A small quadcopter needs a top cover that shelters its camera and keeps a 42 g slide-in battery in place through a 2 m fall, about 0.8 J for the battery, yet lets one finger release it. With z up from the belly, y forward and the origin midway between the rotors (mm), the cover stands on the frame's shoulders at z 24.5, held by 1.4 mm screws with 2.5 mm heads at (±13.3, 0), and at the nose by M2 screws along x at y 37.9, z 20.5, against rubber bushes ending at x ±10 in lugs of 2.7 radius. The battery is 21 wide with its top at z 38.3, leaves toward -y, and has a rib 2.1 wide up to z 39.5 from y -4.2 to 12.9, ramped at its front; the 10 mm lens tilts from level to 40° up about the M2 screws, and 50,000 covers are needed a year. The frame's moulding gate leaves a stub on the right shoulder at (13.3, 3.5), which needs room 3 mm across and 0.5 mm high under the cover.

The latch can be part of the cover, which saves a spring and a catch. The cover is a 1 mm PC-ABS injection moulding, light and able to flex.

A tongue 13.3 mm long is left in the roof, with a slot 2.6 mm wide for the battery's rib. A tooth behind the slot overlaps the rib by 0.8 mm. Lifting the tongue by 8 degrees raises the tooth 1.1 mm, enough to clear. The slot runs on ahead of the tongue's root, so the roof around it twists too; I estimate 4 N at the tip. That force and the hold in a fall are to be tested.

Two runners under the rear bridge sit 0.15 mm above the battery and keep it down. The screw ears are 1.2 mm thick with 0.3 mm recesses for the heads. At the nose, eyes 1.1 mm thick press on the bushes, and pockets behind them clear the lugs. The lens opening is about 12 mm wide, 1 mm clear on each side. Slides form only the cheeks.

The model, in CadQuery:

```python
"""Canopy."""

import math
import cadquery as cq

SIDES = (1, -1)
COVE_R = 0.5  # inside corners, half the wall
WINDOW_DRAFT = 3
GUARD_TOP = 14.5
LUG_R = 2.7
FRAME_TOP = 24.5
EAR_HOLES = [(side * 13.3, 0) for side in SIDES]
GATE_AT, GATE_POCKET_D, GATE_POCKET = (13.3, 3.5), 3, 0.5  # the gate's stub stands in a pocket under the canopy's right ear
CANOPY_TOP, CANOPY_WALL, CANOPY_DRAFT = 41, 1, 1.2
CANOPY_HALF, NOSE_HALF, CANOPY_HEM = 11.7, 10, 21.6
FACETS = [(6, 0), (9.4, 1), (12.9, 6)]  # x and drop of the roof's creases
ROOF_KNEE, ROOF_SLOPE, ROOF_BLEND = 24.2, 21, 18
NOSE_Y, NOSE_RAKE, SHOULDER_STEP_Y, SHOULDER_RAKE = 46.6, 0.24, 30.5, 0.28
BROW_Z, BROW_RAKE = 32.4, 0.6
CANOPY_TAIL, BRIDGE_Y, TONGUE_TIP, TONGUE_ROOT = -46.2, -31.1, -9.9, 3.4
SLOT_FRONT, SLOT_REAR, SLOT_W, DISH_R, DISH_DEPTH = 13.3, -4.6, 2.6, 4, 1
LATCH_CATCH = 0.8
BRIDGE_PLAY = 0.15
EAR_T, EAR_X, EAR_RECESS, SILL_Z = 1.2, 15.7, 0.3, 31
EYE_R, EYE_OUT = 3.6, 11.1
PIVOT_Y, PIVOT_Z = 37.9, 20.5
PACK_TOP = 38.3
RIB_TOP = 39.5
WAFER_D = 2.5
PIVOT_CLEAR = 2.2
BUSH_OUT = 10


def tan(angle):
    return math.tan(math.radians(angle))


def across_x(half):
    """An outline from its right half."""
    return [*half, *[(-p[0], *p[1:]) for p in reversed(half) if p[0]]]


def outline(plane, corners, origin=(0, 0, 0)):
    """A closed wire through corners (u, v), or (u, v, r) where the corner is rounded."""
    path, end = cq.Workplane(plane, origin=origin), None
    for before, corner, after in zip([corners[-1], *corners], corners, [*corners[1:], corners[0]]):
        here = cq.Vector(*corner[:2])
        stops = [here]
        if len(corner) == 3:
            a, b = (cq.Vector(*before[:2]) - here).normalized(), (cq.Vector(*after[:2]) - here).normalized()
            half, r = a.getAngle(b) / 2, corner[2]
            stops = [here + a * (r / math.tan(half)), here + (a + b).normalized() * (r / math.sin(half) - r), here + b * (r / math.tan(half))]
        if end is None:
            path = path.moveTo(stops[0].x, stops[0].y)
        elif (stops[0] - end).Length > 1e-6:
            path = path.lineTo(stops[0].x, stops[0].y)
        if len(stops) == 3:
            path = path.threePointArc(stops[1], stops[2])
        end = stops[-1]
    return path.close()


def rounded_box(u0, u1, v0, v1, r):
    return [(u0, v0, r), (u1, v0, r), (u1, v1, r), (u0, v1, r)]


def along_z(corners, z0, z1, draft=0):
    """A plan (x, y) drawn from z0 to z1, narrowing by the draft."""
    plan = outline("XY", corners, (0, 0, z0))
    if not draft:
        return plan.extrude(z1 - z0)
    start = plan.val()
    end = start.offset2D(-abs(z1 - z0) * tan(draft), "intersection")[0].translate(cq.Vector(0, 0, z1 - z0))
    return cq.Workplane(obj=cq.Solid.makeLoft([start, end], True))


def along_x(corners, x0, x1):
    """A side view (y, z) drawn from x0 to x1."""
    return outline("YZ", corners, (x0, 0, 0)).extrude(x1 - x0)


def along_y(corners, y0, y1):
    """A front view (x, z) drawn from y0 to y1."""
    return outline("XZ", corners, (0, y0, 0)).extrude(y0 - y1)


def stacked(levels):
    """A faceted solid through plans, given as (z, corners)."""
    return cq.Workplane(obj=cq.Solid.makeLoft([outline("XY", corners, (0, 0, z)).val() for z, corners in levels], True))


def mirrored(shape):
    """The shape and its twin on the left."""
    return shape.mirror("YZ", union=True)


def ridges(body, least, most=100):
    """The outward edges at which a solid's skin turns by an angle between these two."""
    solid = body.solids().val()

    def is_ridge(edge):
        middle = edge.positionAt(0.5)
        normals = [face.normalAt(middle) for face in edge.ancestors(solid, "Face").Faces()]
        turn = math.degrees(normals[0].getAngle(normals[-1]))
        return least < turn < most and not solid.isInside(middle + (normals[0] - normals[-1]).normalized() * 0.05)
    return body.edges().filter(is_ridge)


def dish(drop):
    """The hollow round the latch slot, lowered by drop."""
    r, rise = SLOT_W / 2, DISH_DEPTH / (DISH_R - SLOT_W / 2)
    profile = [(0, CANOPY_TOP - DISH_DEPTH - drop), (r + 0.2, CANOPY_TOP - DISH_DEPTH - drop), (DISH_R + 0.2 / rise, CANOPY_TOP + 0.2 - drop), (0, CANOPY_TOP + 0.2 - drop)]
    hollow = along_y(across_x(profile[1:3]), SLOT_REAR + r - 1, SLOT_FRONT - r)
    end = outline("XZ", profile).revolve(360, (0, 0, 0), (0, 1, 0))
    for y in (SLOT_REAR + r - 1, SLOT_FRONT - r):
        hollow = hollow.union(end.translate((0, y, 0)))
    return hollow


def hood(wall=0):
    """The canopy's faceted skin, closed and carried down past its hem; with a wall, the room inside."""
    def plan(z):
        up, lean = z - CANOPY_HEM, (z - CANOPY_HEM) * tan(CANOPY_DRAFT) + wall
        nose, step = NOSE_Y - up * NOSE_RAKE - max(z - brow, 0) * BROW_RAKE - wall * 1.05, SHOULDER_STEP_Y - up * SHOULDER_RAKE - wall * 0.45
        return across_x([(NOSE_HALF - 3.8 - lean + wall * 0.7, nose), (NOSE_HALF - lean, nose - 2.4 + wall * 0.45), (NOSE_HALF - lean, step + 1.9, *cove), (CANOPY_HALF - lean, step), (CANOPY_HALF - lean, -52 - wall)])
    top, brow, cove = CANOPY_TOP - wall * 1.04, BROW_Z - wall * 0.5, () if wall else (COVE_R,)
    side_view = [(-55, 0), (-55, top), (ROOF_KNEE - wall * 0.2, top, ROOF_BLEND - wall), (50, top - (50 - ROOF_KNEE + wall * 0.2) * tan(ROOF_SLOPE)), (50, 0)]
    creases = [cq.Vector(x - wall * shift, 0, -drop + wall * lift) for (x, drop), shift, lift in zip(FACETS, (0.1, 0.6, 0.6), (0, 0.14, 0.14))]
    body = along_x(side_view, -creases[0].x, creases[0].x)
    for a, b in zip(creases, creases[1:]):
        facet = cq.Solid.extrudeLinear(outline("YZ", side_view, a.toTuple()).val(), [], b - a)
        body = body.union(mirrored(cq.Workplane(obj=facet)))
    body = body.intersect(stacked([(z, plan(z)) for z in (GUARD_TOP - wall, brow, CANOPY_TOP + 1)]))
    if wall:  # coves between the roof, the flanks, the shoulders and the nose
        body = (
            ridges(body, 20)
            .filter(lambda e: GUARD_TOP <= e.positionAt(0.5).z <= CANOPY_TOP)
            .filter(lambda e: CANOPY_TAIL <= e.positionAt(0.5).y <= NOSE_Y + 2)
            .fillet(COVE_R)
        )
    return body.cut(dish(wall))


def hem():
    """All below the canopy's lower edge."""
    return along_x([(-60, 10), (-60, 36), (-33, 29.8), (-9.7, FRAME_TOP), (9.2, FRAME_TOP), (12.9, 27.6, 1), (28.8, CANOPY_HEM + 0.4, 3), (33, CANOPY_HEM), (41.8, CANOPY_HEM), (48, 25.6), (60, 25.6), (60, 10)], -30, 30)


def lens_mouth():
    return along_y(across_x([(6, 31.2, 2.6), (6.3, 15)]), 41.5, 50)


def cheek_openings():
    """The vent and the screw hole of the right cheek."""
    vent = [(41, 25.6, 0.4), (40.7, 28.3), (35.3, 32.6, 0.4), (34.2, 30.6), (36.6, 28.4), (37, 27.2), (39.2, 25.4)]
    return [along_x(vent, 8, 13), cq.Workplane("YZ", origin=(8, PIVOT_Y, PIVOT_Z)).circle(PIVOT_CLEAR / 2).extrude(5)]


def lug_pocket():
    """Room for the guard's lug and its bush behind the right eye."""
    r = LUG_R + 0.25
    arch = along_x(rounded_box(PIVOT_Y - r, PIVOT_Y + r, 15, PIVOT_Z + r, r - 0.05), 8, BUSH_OUT)
    return arch.union(along_x(rounded_box(PIVOT_Y - EYE_R - 0.2, PIVOT_Y + EYE_R + 0.2, 14, CANOPY_HEM + 0.1, 0.05), 8, BUSH_OUT))


def gate_pocket():
    """Room under the right ear for the stub of the arm frame's gate"""
    return cq.Workplane("XY", origin=(*GATE_AT, FRAME_TOP)).circle(GATE_POCKET_D / 2).extrude(GATE_POCKET, taper=10)


def pack_window():
    """Between the tongue and the bridge, down to the side rails."""
    plan = across_x([(3.6, BRIDGE_Y, 2), (13, BRIDGE_Y + 9.3), (13, TONGUE_ROOT - 0.3), (8.7, TONGUE_ROOT, 1.2), (4.9, -1.2, 9), (4.6, TONGUE_TIP, 4.4)])
    sill = [(-40, 45), (-40, 36), (-23.8, 34.8), (-6, SILL_Z, 4), (-0.8, SILL_Z + 0.3, 1.5), (TONGUE_ROOT - 0.4, 35.5), (TONGUE_ROOT + 1.6, 45)]
    return along_z(plan, CANOPY_TOP + 0.1, SILL_Z - 1, WINDOW_DRAFT).intersect(along_x(sill, -14, 14))


def canopy_reach():
    """All ahead of the tapered tail's edge."""
    return along_z(across_x([(13, 55), (13, -30.8), (5.4, -39, 2), (3.5, CANOPY_TAIL, 1)]), CANOPY_TOP + 0.1, PIVOT_Z, -WINDOW_DRAFT)


def make_canopy():
    ear = [(CANOPY_HALF - 0.6, 9.2), (CANOPY_HALF + 0.1, 9.2), (CANOPY_HALF + 0.4, 7.6, 3), (EAR_X, 3.9, 1.5), (EAR_X, -3.7, 1.5), (CANOPY_HALF - 0.1, -9.7), (CANOPY_HALF - 0.6, -9.7)]
    canopy = hood().cut(hood(CANOPY_WALL)).cut(hem()).cut(lens_mouth())
    canopy = canopy.intersect(canopy_reach()).cut(pack_window())
    tooth, under = RIB_TOP - LATCH_CATCH, CANOPY_TOP - DISH_DEPTH - CANOPY_WALL  # the tongue's tooth, ramped at its rear
    canopy = canopy.union(along_x([(SLOT_REAR + 0.8, under + 0.3), (SLOT_REAR + 0.8, tooth), (SLOT_REAR - 1, tooth), (SLOT_REAR - 2.8, under + 0.8)], -SLOT_W / 2 - 0.1, SLOT_W / 2 + 0.1))
    slot = cq.Workplane("XY", origin=(0, (SLOT_REAR + SLOT_FRONT) / 2, 37)).slot2D(SLOT_FRONT - SLOT_REAR, SLOT_W, 90).extrude(CANOPY_TOP + 1 - 37)
    canopy = canopy.cut(slot)
    flank, ear_top = CANOPY_HALF - (FRAME_TOP + EAR_T - CANOPY_HEM) * tan(CANOPY_DRAFT), FRAME_TOP + EAR_T
    coved = [(NOSE_HALF, FRAME_TOP), (EAR_X + 1, FRAME_TOP), (EAR_X + 1, ear_top), (flank, ear_top, COVE_R), (flank - 0.2, ear_top + 1), (NOSE_HALF, ear_top + 1)]
    canopy = canopy.union(mirrored(along_z(ear, FRAME_TOP, ear_top + 1).intersect(along_y(coved, -12, 12))))
    recesses = cq.Workplane("XY", origin=(0, 0, ear_top - EAR_RECESS)).pushPoints(EAR_HOLES).circle((WAFER_D + 0.3) / 2).extrude(EAR_RECESS + COVE_R)
    holes = cq.Workplane("XY", origin=(0, 0, FRAME_TOP)).pushPoints(EAR_HOLES).circle(1.6 / 2).extrude(EAR_T)
    canopy = canopy.cut(recesses).cut(holes).cut(gate_pocket())
    eye = (
        cq.Workplane("YZ", origin=(NOSE_HALF - 0.8, PIVOT_Y, PIVOT_Z))
        .circle(EYE_R)
        .extrude(EYE_OUT - NOSE_HALF + 0.8)
        .faces(">X")
        .edges()
        .fillet(0.3)
    )
    canopy = canopy.union(mirrored(eye))
    for opening in (*cheek_openings(), lug_pocket()):
        canopy = canopy.cut(mirrored(opening))
    # Runners under the bridge keep the pack down
    runner = along_x([(-32.5, CANOPY_TOP - 0.8), (-33, PACK_TOP + BRIDGE_PLAY), (-37, PACK_TOP + BRIDGE_PLAY), (-39.5, CANOPY_TOP - 0.8)], 3.4, 4.3)
    return canopy.union(mirrored(runner))


result = make_canopy()
```
